On a robot's lower arm, a spring balancer's eye sits between two cast ears. A pin enters through the outer ear and the eye's bearing. This part completes the joint in the inner ear and must not pull the ears together.

Datum: the inner-ear side of the bearing's inner ring.
- The inner ear lies about 8.5 to 34.5 mm from the datum and has a 38 mm bore.
- The pin's nose, 29.98 mm in diameter, reaches 24.5 mm past the datum.
- An M12 bolt through the pin reaches 42.5 mm past it. The bolt has to clamp the 30 mm bore inner ring against the pin's shoulder.
- The eye pulls with up to 24 kN, midway between the ears, and swings with the arm.
- The part enters from the far side of the inner ear.
- One per robot, 3,000 a year.

Clamping the ring without bending the ears means the part must slide in its ear and be drawn by the bolt. It is therefore a sleeve without a flange, 37.97 mm outside in the 38 mm bore. Its front end stands 8.5 mm out of the ear and bears on the ring.

The bore is 30.02 mm for 26.5 mm, so it fits over the pin's nose and leaves 2 mm beyond the tip. The bolt can then close on the ring before the nose bottoms. The last 20 mm are threaded M12, of which the bolt uses 16.

Half of the 24 kN passes through this ear: 12,000 / (38 × 26) = 12 MPa in the bore. The wall round the nose is 4 mm thick and also carries the bolt's clamping force, so the steel is 42CrMo4. The sleeve is turned and tapped. Outside and bore are ground, because both fits keep the pin in line through the two ears.

A plain cylinder would turn with the bolt until its front end grips the ring, and could turn again when the bolt is undone against its locking compound. The 12 mm that stand out behind the ear therefore have two milled flats, 32 mm across and 10 mm long from the rear end, where a spanner holds the sleeve while the bolt is turned. They end 2 mm short of the ear, so the sleeve stays round over all 26 mm of its bore.

The model, in OpenSCAD:

```openscad
/* Crank sleeve, along z. The brief's datum is at z = -57.5, and the sleeve runs from there to its rear end at z = -104.
   z = 0 is the outer ear's face under the pin's head. */

$fn = 96;

LEAD_IN = 0.5;
EYE_BEARING_WIDTH = 25;
BALANCER_Y = 220;
CRANK_BORE = 38;
CRANK_MOUTH = 265;
CRANK_SHOULDER = BALANCER_Y + EYE_BEARING_WIDTH / 2 - CRANK_MOUTH;
SLEEVE_FLATS = [32, 10];  // for the spanner that holds the sleeve against the bolt: across, and length from the rear end

rear = -104;
front = CRANK_SHOULDER - EYE_BEARING_WIDTH;
step = -84;
outside = CRANK_BORE - 0.03;
bolt_bore = 12;
pin_bore = 30.02;
eps = 1;

// The turned sleeve, with its square outer corners broken.
module turned_sleeve() {
    ro = outside / 2;
    rp = pin_bore / 2;
    rb = bolt_bore / 2;
    c = LEAD_IN;
    rotate_extrude()
        polygon([
            [ro - c, rear], [ro, rear + c],
            [ro, front - c], [ro - c, front],
            [rp + c, front], [rp, front - c],
            [rp, step],
            [rb + c, step], [rb, step - c],
            [rb, rear + c], [rb + c, rear]
        ]);
}

module crank_sleeve() {
    across = SLEEVE_FLATS[0];
    length = SLEEVE_FLATS[1];
    difference() {
        turned_sleeve();
        for (s = [1, -1])
            translate([0, s * across, rear - eps + (length + eps) / 2])
                cube([CRANK_BORE + 2 * eps, across, length + eps], center = true);
    }
}

crank_sleeve();
```
